This ring sits on a drive shaft between a gearbox and a crank. A screw in the shaft's end squeezes crank, ring and gearbox together, so that friction carries reversing torque and the key does not knock.

Datum: the end face of the gearbox's hollow shaft, bore 50 and outside 70 mm.

- The crank's face must stand 33 mm from the datum. It has a 50 mm bore and a key notch 16 wide, which runs past the ring's edge.
- The shaft measures 49.98 mm.
- Nuts stand on the crank's face; their corners come within 29 mm of the axis.
- Clamping force 97 to 119 kN.
- Friction torque at least 370 N m, at a coefficient of 0.15.
- Indoors, close to an oil seal. 240 a year.

The nuts leave a radius of 29 mm, so I take an outside diameter of 56 and keep 1 mm clear. The bore is 50.1, which slides on the shaft without carrying on it. What remains is a wall of just under 3 mm.

Its section is 492 mm², and 119 kN puts 242 MPa on it. Over the crank's key notch the face loses a little more and bears about 268. S235 would yield, so the ring is turned from 42CrMo4.

Friction acts at a mean radius of 26.5 mm: 97 kN × 0.15 × 26.5 mm = 385 N m, above the 370 asked. This holds only for dry faces, so both stay unpainted and are wiped before assembly. They are parallel within 0.05 mm; a tilted face would load one side of the thin wall and bend the shaft.

CAD program (CadQuery, mm):

```python
"""Shaft spacer."""

import cadquery as cq

BOSS_Y = 98
SHAFT_D = 50
SHAFT_SPACER_BORE, SHAFT_SPACER_D = SHAFT_D + 0.1, 56
WEB_Z = 131
SHAFT_SPACER_L = WEB_Z - BOSS_Y

spacer = (
    cq.Workplane("XY")
    .circle(SHAFT_SPACER_D / 2)
    .circle(SHAFT_SPACER_BORE / 2)
    .extrude(SHAFT_SPACER_L)
)

result = spacer
```
